- Turning core of a door knob, the same for both sides; 400,000 a year. Heights in mm from the door's face.
- Knob shell: bore 24.5 from 21.4 to 28, throat opening to 28 at 31; four dimples at 25, 4.6 wide and 1.2 deep, staked into the core.
- Face cap: underside at 59 on a 28 circle.
- Bush: bore 22.25 at 3.2, 22.57 at 20.9, where its flange takes the push.
- Pull: 1,100 N onto a plate at 2.97, through a 0.3 washer and a 22 mm shaft circlip.
- Drive plate: 1.9 thick, face at -7.4; four 3.05 holes at (±3, ±9.05); 13.6 N m.
- Lock slide: 14.6 wide, crossing from -4.1 to -6.0.
- Lock piece, turning 90°: 11 journal up to 3.3; 17.7 pilot from 29.7; 19.2 disc from 31.1 to 33.3, with a 4 wide lug to radius 11.8 swinging from 90° to 0°. A sprung 3 mm ball, centred at height 34 and radius 9.4, swings from 270° to 180°.

So many seats on one axis suit a zinc die casting, parted along the axis with a slide at each end and one at each side. The side slides are for two of the four pockets below, which lie on the parting line, where the die halves can't draw them.

Outside, the head fills the shell's throat and runs on as a tube under the cap. Four pockets take the shell's dimples. The 22 mm journal tapers with the bush and keeps 0.125 mm of clearance; a shoulder at 21.1 mm meets the flange. A 21 mm groove holds the circlip.

Inside, the bore steps from 18 mm to a 20 mm mouth. A notch in the mouth stops the lug at both ends of its quarter turn, and two V grooves hold the ball. Two small lugs, staked down from the land above, keep the lock piece in.

A 14.9 mm slot across the end guides the slide. The lands beside it carry four 2.85 mm studs, riveted over the drive plate. At 13.6 N m each takes about 357 N, or 56 MPa in shear.

The model, in FreeCAD:

```python
"""Sleeve. Its head seats in the shell's throat and runs on as a tube that carries the cap."""

from math import acos, cos, radians, sin, sqrt, tan
import FreeCAD as App
import Part
from FreeCAD import Vector

TRIM_T = 0.61
LOCK_T = 1.52
DRIVE_T = 1.9
FIT = 0.2
PLAY = 0.3
DRAFT = 2.2
STEP_Z = 7
FACE_Z = 61
CAP_R = 70
BACK_Z = 31
NECK_R = 3
NECK_D = 24.5
SLEEVE_D, SLEEVE_BORE, WEB_Z, BORE_DRAFT = 22, 18, 1, 1.2
LAND_Z, SLEEVE_END = 36, -7.4
HEAD_D, HEAD_BORE, MOUTH_D, MOUTH_Z = 28, 25, 20, 31
KEEPER_D, KEEPER_Z, KEEPER_T = 2.4, 33.5, 1.2
STUD_D, STUD_X, STUD_Y = 2.85, 3, 9.05
STUD_HEAD_D, STUD_HEAD = 4, 0.9
KNOB_STAKES = dict(seat=NECK_D, z=25, size=4.6, depth=1.2, count=4)
BUSH_FLANGE_T = 1.2
BUSH_TAPER = 0.16  # draft of its bore, which the sleeve's journal follows
FLOOR_Z = STEP_Z - TRIM_T - DRIVE_T
COLLAR_Z = 19.7
LOCATOR_Z = FLOOR_Z - LOCK_T
WASHER_T = 0.3
CLIP_T = 1.2
CLIP_GROOVE_D, CLIP_GROOVE_W = 21, 1.3
CLIP_Z = LOCATOR_Z - WASHER_T - CLIP_T
LOCK_TURN = 90
LUG_W = 4
JOURNAL_D = 11
SLIDE_W = 14.6
GROOVE_Z = -4
BALL_D, DETENT_Z, DETENT_DEPTH, DETENT_RAMP = 3, 34, 0.9, 35
BALL_Y = (MOUTH_D - BALL_D) / 2 + DETENT_DEPTH

AXIS = Vector(0, 0, 1)


def turned(points):
    """A solid of revolution about Z from its half section."""
    section = [Vector(x, 0, z) for x, z in points]
    return Part.Face(Part.makePolygon(section + section[:1])).revolve(Vector(), AXIS, 360)


def crown(x):
    """Height of the inside of the cap's dome at x."""
    return FACE_Z - CAP_R + sqrt((CAP_R - TRIM_T) ** 2 - x**2)


def placed(shape, radius, angle, z):
    """A copy moved out along X and up, then turned about Z."""
    return shape.translated(Vector(radius, 0, z)).rotated(Vector(), AXIS, angle)


def fillet_circle(shape, radius, size):
    """Fillet the circular edges of the given radius."""
    edges = [e for e in shape.Edges if isinstance(e.Curve, Part.Circle) and abs(e.Curve.Radius - radius) < 0.01]
    return shape.makeFillet(size, edges)


def stakes(seat, z, size, depth, count):
    """Dimples evenly spaced round a seat."""
    tip = (size - depth) / 2
    dimple = Part.makeCone(tip, tip + depth, 2 * depth, Vector(0, 0, 0), Vector(1, 0, 0))
    return [placed(dimple, seat / 2 - depth, i * 360 / count, z) for i in range(count)]


ramp, lean = radians(DETENT_RAMP), tan(radians(BORE_DRAFT))
apex, rise = BALL_Y + (BALL_D / 2 - (DETENT_Z - MOUTH_Z) * lean) / cos(ramp), BALL_D * tan(ramp)
floor, shoulder = (SLEEVE_BORE / 2 - (MOUTH_Z - WEB_Z) * lean, WEB_Z), COLLAR_Z + BUSH_FLANGE_T + FIT

bore = (JOURNAL_D + PLAY) / 2
neck_z = BACK_Z - NECK_R
flare_r = NECK_R + TRIM_T
flare_x = NECK_D / 2 + flare_r
flare_z = neck_z + sqrt(flare_r**2 - (flare_x - HEAD_D / 2) ** 2)
half = acos((flare_x - HEAD_D / 2) / flare_r) / 2
tube = Part.makePolygon(
    [
        Vector(x, 0, z)
        for x, z in [
            (bore, crown(bore)),
            (bore, SLEEVE_END),
            (SLEEVE_D / 2, SLEEVE_END),
            (SLEEVE_D / 2, CLIP_Z),
            (CLIP_GROOVE_D / 2, CLIP_Z),
            (CLIP_GROOVE_D / 2, CLIP_Z + CLIP_GROOVE_W),
            (SLEEVE_D / 2, CLIP_Z + CLIP_GROOVE_W),
            (SLEEVE_D / 2, LOCATOR_Z),
            (SLEEVE_D / 2 + BUSH_TAPER, shoulder),  # journal and thrust shoulder
            (NECK_D / 2, shoulder),
            (NECK_D / 2, neck_z),
        ]
    ]
)
flare_end = Vector(HEAD_D / 2, 0, flare_z)
head_end = Vector(HEAD_D / 2, 0, crown(HEAD_D / 2))
flare = Part.Arc(
    Vector(NECK_D / 2, 0, neck_z),
    Vector(flare_x - flare_r * cos(half), 0, neck_z + flare_r * sin(half)),
    flare_end,
)
side = Part.LineSegment(flare_end, head_end)
dome = Part.Arc(head_end, Vector(10, 0, crown(10)), Vector(bore, 0, crown(bore)))
profile = Part.Wire(tube.Edges + [flare.toShape(), side.toShape(), dome.toShape()])
sleeve = Part.Face(profile).revolve(Vector(), AXIS, 360)

sleeve = sleeve.cut(turned([(0, WEB_Z), floor, (SLEEVE_BORE / 2, MOUTH_Z), (0, MOUTH_Z)]))
sleeve = fillet_circle(sleeve, floor[0], 1)
sleeve = sleeve.cut(
    turned([(0, LAND_Z), (HEAD_BORE / 2, LAND_Z), (HEAD_BORE / 2 + (FACE_Z - LAND_Z) * lean, FACE_Z), (0, FACE_Z)])
)
sleeve = fillet_circle(sleeve, HEAD_BORE / 2, 0.4)

# way for the locking slide
way_end = SLEEVE_END - 1
way_top = (SLIDE_W + PLAY) / 2
way_low = way_top + (GROOVE_Z - way_end) * tan(radians(DRAFT))
way = Part.makePolygon(
    [
        Vector(-SLEEVE_D, -way_top, GROOVE_Z),
        Vector(-SLEEVE_D, way_top, GROOVE_Z),
        Vector(-SLEEVE_D, way_low, way_end),
        Vector(-SLEEVE_D, -way_low, way_end),
        Vector(-SLEEVE_D, -way_top, GROOVE_Z),
    ]
)
sleeve = sleeve.cut(Part.Face(way).extrude(Vector(2 * SLEEVE_D, 0, 0)))

# mouth, with the stop notch and detent grooves of the lock
mouth_h = LAND_Z + 1 - MOUTH_Z
spread = mouth_h * lean
low = -LUG_W / 2


def mouth_outline(grow, z):
    """Outline of the mouth at z, grown all round; its corners are rounded by 0.5 before growth."""
    outer, inner, corner = HEAD_BORE / 2 - FIT, MOUTH_D / 2, 0.5
    x_dir = Vector(1, 0, 0)

    # centres of the outer and inner corner arcs beside the Y axis
    tip = Vector(low + corner, sqrt((outer - corner) ** 2 - (low + corner) ** 2), 0)
    root = Vector(low - corner, sqrt((inner + corner) ** 2 - (low - corner) ** 2), 0)
    tip_dir, root_dir = Vector(tip).normalize(), Vector(root).normalize()
    tip_r, root_r = corner + grow, corner - grow
    a = tip + tip_dir * tip_r
    b = tip + (tip_dir - x_dir).normalize() * tip_r
    c = tip - x_dir * tip_r
    d = root + x_dir * root_r
    e = root + (x_dir - root_dir).normalize() * root_r
    f = root - root_dir * root_r

    # the other stop is the mirror image across x = y
    a2, b2, c2, d2, e2, f2 = [Vector(p.y, p.x, 0) for p in (a, b, c, d, e, f)]
    far, near = (outer + grow) / sqrt(2), -(inner + grow) / sqrt(2)
    curves = [
        Part.Arc(a, b, c),
        Part.LineSegment(c, d),
        Part.Arc(d, e, f),
        Part.Arc(f, Vector(near, near, 0), f2),
        Part.Arc(f2, e2, d2),
        Part.LineSegment(d2, c2),
        Part.Arc(c2, b2, a2),
        Part.Arc(a2, Vector(far, far, 0), a),
    ]
    return Part.Wire([curve.toShape() for curve in curves]).translated(Vector(0, 0, z))


outline = mouth_outline(0, MOUTH_Z)
rim = mouth_outline(spread, MOUTH_Z + mouth_h)
sleeve = sleeve.cut(Part.makeLoft([outline, rim], True, True))

shift = spread / cos(ramp)
notch = Part.makePolygon([Vector(0, 0, 0), Vector(-rise, BALL_D, 0), Vector(-rise, -BALL_D, 0), Vector(0, 0, 0)])
groove = Part.Face(notch).extrude(Vector(shift, 0, mouth_h))
sleeve = sleeve.cut([placed(groove, apex, angle, MOUTH_Z) for angle in (180, 180 + LOCK_TURN)])

sleeve = sleeve.cut(stakes(**KNOB_STAKES))

# studs, with their riveted heads
studs = []
for x in (-STUD_X, STUD_X):
    for y in (-STUD_Y, STUD_Y):
        studs.append(Part.makeCylinder(STUD_D / 2, DRIVE_T, Vector(x, y, SLEEVE_END - DRIVE_T)))
        studs.append(Part.makeCylinder(STUD_HEAD_D / 2, STUD_HEAD, Vector(x, y, SLEEVE_END - DRIVE_T - STUD_HEAD)))
sleeve = sleeve.fuse(studs)

# two lugs, staked down from the land, keep the lock piece on its ledge
keeper_top = KEEPER_Z + KEEPER_T
keeper_angles = (-LOCK_TURN / 2, 180 - LOCK_TURN / 2)
punch = Part.makeCylinder(KEEPER_D / 2, LAND_Z - keeper_top)
keeper = Part.makeCylinder(KEEPER_D / 2, KEEPER_T)
sleeve = sleeve.cut([placed(punch, MOUTH_D / 2, angle, keeper_top) for angle in keeper_angles])
sleeve = sleeve.fuse([placed(keeper, MOUTH_D / 2, angle, KEEPER_Z) for angle in keeper_angles])

result = sleeve.removeSplitter()
Part.show(result)
```
